- Closes the long service opening in the side of a robot's thigh, over the cables, and must come off by hand.
- Opening: 70 mm wide with round ends whose centres are 340 mm apart, cut in two plastic shells 2.5 mm thick.
- The shells meet along the opening's centreline. From there the surface falls away by 1.3° to both sides. 48 mm from the centreline and from the end centres it starts to round off, with a radius of 20 mm.
- Four flush screw heads, 41 mm to each side of the centreline and 85 and 255 mm from one end centre, should be hidden too.
- A metal plate lies 7.5 mm behind the shells' outer face. On it, along the middle, run cables and clamps up to 6 mm high and 54 wide.
- Load: wiping and knocks only. Seen from outside, beside smooth white shells.
- 200 pieces a year.

At 200 a year a moulding tool for a piece this long doesn't pay, and the catches would need slides. Printed in PA12 they cost nothing extra, and the nylon bends without cracking.

Without its tab the cover is 434 × 94 mm, so it laps the opening by 12 mm all round and hides the screws. Its underside follows the shells' 1.3° slopes while the outside stays flat. That leaves it about 1.4 mm thick in the middle and 2.4 near the edge, where a chamfer thins the rim.

A lip 2 mm thick locates it in the opening with 0.2 mm of play. It reaches in 6 mm, short of the plate, and passes outside the clamps. Four barbs on the lip reach 0.8 mm past the opening's edge, behind the shells. At each one the lip is slit from the cover over 40 mm, so it bends as a small bridge. The barbs slope both ways, and a firm pull frees them. The rim is no hold for fingers, though: it is at most 1.6 mm high and lies 0.3 mm off the shells. So one long edge has a tab beside a barb, 25 mm wide and reaching 20 mm further out, where the shells round away and leave over 13 mm under its end for a fingertip. A reach of 14 mm would leave less than 5, room for a nail only. Seen from the side, the tab stays 1 mm within the thigh's outline.

It is built at 45°, where it takes 334 mm each way in the printer, and then painted white.

CAD program (CadQuery, mm):

```python
"""Thigh side cover. From the opening's end centre at the knee, at 45 degrees between +x and +y; z = 0 lies on the shells at their screws, 0.9 mm below their seam."""

import math
import cadquery as cq

THIGH_LENGTH = 340
CATCH_W, CATCH_T, BARB = 16, 2, 0.8


def stadium(length, radius, z):
    """Two half circles, at x = 0 and x = length, and the strip between."""
    return cq.Workplane("XY", origin=(length / 2, 0, z)).slot2D(length + 2 * radius, 2 * radius)


def block(x0, x1, y0, y1, z0, z1):
    return cq.Workplane("XY", origin=(x0, y0, z0)).box(x1 - x0, y1 - y0, z1 - z0, centered=False)


THIGH_HALF = 99.5
SHELL_WALL = 2.5
SHELL_SCREW_Y, SIDE_COVER_R, SIDE_OPENING_R = 41, 47, 35
SIDE_COVER_NEST = 45  # it lies across the printer's room
SIDE_CATCHES, SIDE_LIP, SIDE_SLIT = (90, 250), 6, 40  # at each catch the lip is slit from the cover, and bends as a bridge
SIDE_TAB = (25, 20)  # to pull the cover off by, beside the first catch: its width, and its reach past the cover's edge
SHELL_DRAFT = 1.3  # formed shells are parted along their sides and lean in from there


def thigh_flank(y):
    """How far out the thigh's side lies; it leans in from the seam, for draft."""
    return THIGH_HALF + (SHELL_SCREW_Y - abs(y)) * math.tan(math.radians(SHELL_DRAFT))


r, hold = SIDE_OPENING_R - 0.2, 0.3 - SHELL_WALL
barb = [(r - 1, hold), (r, hold), (SIDE_OPENING_R + BARB, hold - 1), (SIDE_OPENING_R + BARB, hold - 1.4), (r, -SIDE_LIP), (r - 1, -SIDE_LIP)]

# it locates the cover in the shells' opening
lip = (
    stadium(THIGH_LENGTH, r, -SIDE_LIP).extrude(SIDE_LIP + 1.2)
    .cut(stadium(THIGH_LENGTH, r - CATCH_T, -SIDE_LIP).extrude(SIDE_LIP + 1.2))
)
for x in SIDE_CATCHES:
    lip = lip.cut(block(x - SIDE_SLIT / 2, x + SIDE_SLIT / 2, -SIDE_COVER_R, SIDE_COVER_R, -1, 5))
    for way in (-1, 1):
        lip = lip.union(
            cq.Workplane("YZ", origin=(x, 0, 0))
            .polyline([(way * y, z) for y, z in barb]).close()
            .extrude(CATCH_W / 2, both=True)
        )

edge, near, far = SIDE_COVER_R, SIDE_CATCHES[0] - SIDE_TAB[0] / 2, SIDE_CATCHES[0] + SIDE_TAB[0] / 2
underside = (
    cq.Workplane("YZ")
    .polyline([(-70, -2), (70, -2), *((y, thigh_flank(y) - THIGH_HALF + 0.3) for y in (70, 0, -70))]).close()
    .extrude(2 * THIGH_LENGTH, both=True)
)
flat_cover = (
    stadium(THIGH_LENGTH, edge, -1).extrude(3.6)
    .union(block(near, far, 0, edge + SIDE_TAB[1], -1, 2.6))
    .edges("|Z").edges(">Y").fillet(6)
    .edges("|Z").edges(cq.selectors.BoxSelector((near - 1, edge - 1, -2), (far + 1, edge + 1, 3))).fillet(4)
    .faces(">Z").edges().chamfer(0.8)
    .cut(underside)
    .union(lip)
)
cover = flat_cover.rotate((0, 0, 0), (0, 0, 1), SIDE_COVER_NEST)

result = cover
```
